Two lift motors in a home robot hang side by side with their shafts up, and this piece carries them. Volume is 300 a year.

Coordinates: x ahead of the robot's middle, y from its centre line, z above the floor. The motor faces are at z 104, their axes at x 98, y ±24. Each motor is 42 square; its round tail reaches down to z 26, in a 38 hole through the chassis, whose top is at z 29. Its face has a 22 spigot and four M3 threads on a 31 square. A lift pushes or pulls its shaft with up to 150 N.

An upright cable mast, 20 × 8 in section, stands on top, x 120 to 140 on the centre line. Its load is small.

The lift carriages pass at y ±49. Ahead you have room to x 160, behind to x 50. You choose how it stands on the chassis.

One flat plate for both motors keeps the shafts parallel and needs only laser cutting.

I stand it on four 75 mm standoffs at x 68 and 128, y ±38, just behind and ahead of the motors, where a screwdriver reaches them. The plate covers x 62 to 141 and y ±47, which leaves 2 to each passing carriage.

Thickness follows from the lift's push. Between standoffs 60 apart, 150 N makes 150 × 60 / 4 = 2250 N mm. The weakest section runs through the spigot's hole: half the plate's width less 22.2 leaves 24.8. At 3 mm of aluminium that is 37 mm³ and 60 MPa, well under yield, even without the stiffness of the motor's face.

The spigot holes, with 0.2 of play, centre the motors; four 3.4 holes round each take the screws from above. Two 4.5 holes at x 125 and 135 hold the mast. They lie ahead of the motors, so its screws go in from below.

The model, in CadQuery:

```python
"""Motor shelf. Its underside is drawn at z = 0; in the robot it lies 104 above the floor."""

import cadquery as cq

RIGHT, LEFT = -1, 1
SIDES = (RIGHT, LEFT)
SLOT_X = 98
CLEAR = {2: 2.4, 2.5: 2.9, 3: 3.4, 4: 4.5, 5: 5.5}
SCREW_Y = 24
SHELF_X = (62, 141)
SHELF_HALF = 47
SHELF_T = 3
SHELF_LEGS = [(x, s * 38) for x in (68, 128) for s in SIDES]
NEMA17_HOLES, NEMA17_BOSS = [(a, b) for a in (-15.5, 15.5) for b in (-15.5, 15.5)], 22
MAST_FEET = [(125, 0), (135, 0)]


def both(places):
    return [(x, s * y) for x, y in places for s in SIDES]


def around(centres, offsets):
    return [(x + a, y + b) for x, y in centres for a, b in offsets]


LEAD_SCREWS = both([(SLOT_X, SCREW_Y)])

result = (
    cq.Workplane("XY", origin=(SHELF_X[0], 0, 0))
    .box(SHELF_X[1] - SHELF_X[0], 2 * SHELF_HALF, SHELF_T, centered=(False, True, False))
    .edges("|Z")
    .fillet(5)
    .faces(">Z")
    .workplane(origin=(0, 0, SHELF_T))
    .pushPoints(LEAD_SCREWS)
    .hole(NEMA17_BOSS + 0.2)
    .pushPoints(around(LEAD_SCREWS, NEMA17_HOLES))
    .hole(CLEAR[3])
    .pushPoints(SHELF_LEGS + MAST_FEET)
    .hole(CLEAR[4])
)
```
